A satellite module has to sit above the camera of a small quadcopter, facing the sky, and survive crashes. The holder must come off by hand.

Datum: the top plate's upper face, midway between two studs that stand 25.8 mm apart across the craft. Each stud has a hexagon 3 mm across flats up to 1.2 mm, a 1.5 mm neck up to 2.8 mm and a 2.2 mm head up to 4.2 mm. The module is 11.2 mm square and weighs 2.5 g. The plane of its seat's rim passes 6 mm above the datum and 0.3 mm ahead, tipped 15° toward the tail; 2.6 mm of the module lies below that plane. Its plug, 6 × 2.8 mm at its widest, enters from below, through a plate slot 7.4 × 3.2 mm centred 2.7 mm behind the datum. A battery pad on the plate begins 6.9 mm behind the datum.

The camera's front is 19.4 mm wide, with its corners cut off by 4 mm at 45°. The camera tilts up to 35°. Its upper edge then reaches 0.8 mm above the plate, 6.8 mm ahead, and nothing may block its view along that line. 500 a year.

If the holder is soft, it can grip the module, snap onto the studs and give way in a crash, all without screws. I mould it in TPU with 1.5° of draft on its sides.

The pocket is 11.0 mm square, so it squeezes the 11.2 mm module by 0.1 mm a side. An opening in its floor, 7 × 4.4 mm, passes the plug.

An ear on each side, 3.6 mm high, buttons over a stud. A 1.5 mm web with a 1.5 mm hole sits in the neck. Below it a recess clears the hexagon's corners, and above it a 2.3 mm bore takes the head. The head has to stretch the hole to 2.2 mm, which a rigid plastic would not stand.

Under the front I cut an arch of 10.4 mm radius, sloping up at 35° like the camera at full tilt. It clears both the camera's edge and its line of view.

The part in OpenSCAD (millimetres):

```openscad
// GPS holder. Soft: its ears button over the heads of the studs.
//
// x runs to the craft's left, y to the tail, z up. The brief's datum lies at (0, -35.9, 25).

$fn = 96;
eps = 0.01;

SIDES = [1, -1]; // left, right
POST_H = 22.5;
TOP_T = 2.5;
TOP_Z = POST_H + TOP_T;
STUD_X = 12.9;
STUD_Y = -35.9;
STUD_HEAD_D = 2.2;
STUD_AF = 3;
STUD_COLLAR = 1.2;
STUD_NECK_D = 1.5;
STUD_NECK_H = 1.6;
TILT_MAX = 35;
GPS_AT = [-36.2, 31];
GPS_TILT = 15;
GPS_SIZE = 11.2;
GPS_DEPTH = 2.6;
HOLDER_W = 16.4;
HOLDER_BEVEL = 2;
HOLDER_DRAFT = 1.5;
HOLDER_GRIP = 0.1; // the soft pocket grips by this much a side
HOLDER_SIDE = [[-29.2, TOP_Z], [-29.5, 36], [-44.2, 36], [-47, 28.6], [-44.8, 26], [-42, TOP_Z]];
HOLDER_EAR = [[7, -41.9], [10.5, -39.2], [13.4, -38.9], [15.7, -37.2], [15.7, -34.6], [13.6, -33], [7, -32.6]];
EAR_H = 3.6;
ARCH_R = 10.4;
ARCH_TOP = [-46, 31.7];
GPS_PLUG_ROOM = [3.5, -35.7, -31.3, 0.5]; // half width, front, rear, corner radius

module at_gps_seat() {
    translate([0, GPS_AT[0], GPS_AT[1]]) rotate([-GPS_TILT, 0, 0]) children();
}

// A rectangle across the middle of the craft.
module bay(half, front, rear, radius) {
    offset(r = radius) offset(delta = -radius)
        translate([-half, front]) square([2 * half, rear - front]);
}

// The room that the camera tilts into.
module holder_arch() {
    translate([0, ARCH_TOP[0], ARCH_TOP[1]]) rotate([90 - TILT_MAX, 0, 0])
        translate([0, -ARCH_R, 0])
            cylinder(r = ARCH_R, h = 3 * ARCH_R, center = true, $fn = 192);
}

module holder_pocket() {
    side = GPS_SIZE - 2 * HOLDER_GRIP;
    at_gps_seat() cube([side, side, 2 * GPS_DEPTH], center = true);
}

module holder_body() {
    half = HOLDER_W / 2;
    section = [
        [half - HOLDER_BEVEL, 0],
        [half, -HOLDER_BEVEL],
        [half + HOLDER_W * tan(HOLDER_DRAFT), -HOLDER_W]
    ];
    intersection() {
        at_gps_seat() rotate([90, 0, 0])
            linear_extrude(2 * HOLDER_W, center = true)
                polygon(concat(section, [for (i = [2:-1:0]) [-section[i][0], section[i][1]]]));
        rotate([90, 0, 90])
            linear_extrude(2 * HOLDER_W, center = true) polygon(HOLDER_SIDE);
    }
}

// The left ear, drafted on all sides; the notch is its one inner corner.
module holder_ear() {
    inset = EAR_H * tan(HOLDER_DRAFT);
    corner = HOLDER_EAR[1];
    notch = [
        corner,
        corner + 2 * (HOLDER_EAR[0] - corner),
        corner + 2 * (HOLDER_EAR[2] - corner)
    ];
    difference() {
        hull() {
            linear_extrude(eps) polygon(HOLDER_EAR);
            translate([0, 0, EAR_H - eps])
                linear_extrude(eps) offset(delta = -inset) polygon(HOLDER_EAR);
        }
        hull() {
            translate([0, 0, -eps]) linear_extrude(eps) polygon(notch);
            translate([0, 0, EAR_H])
                linear_extrude(eps) offset(r = inset) polygon(notch);
        }
    }
}

// The room for a stud's collar, neck and head, up from the ear's underside.
module stud_room() {
    translate([0, 0, -eps])
        cylinder(r = STUD_AF / sqrt(3) + 0.15, h = STUD_COLLAR + 0.1 + eps);
    cylinder(d = STUD_NECK_D, h = EAR_H);
    translate([0, 0, STUD_COLLAR + STUD_NECK_H])
        cylinder(r = STUD_HEAD_D / 2 + 0.05, h = EAR_H);
}

difference() {
    union() {
        holder_body();
        translate([0, 0, TOP_Z]) {
            holder_ear();
            mirror([1, 0, 0]) holder_ear();
        }
    }
    holder_arch();
    holder_pocket();
    linear_extrude(TOP_Z + EAR_H)
        bay(GPS_PLUG_ROOM[0], GPS_PLUG_ROOM[1], GPS_PLUG_ROOM[2], GPS_PLUG_ROOM[3]);
    for (side = SIDES)
        translate([side * STUD_X, STUD_Y, TOP_Z]) stud_room();
}
```
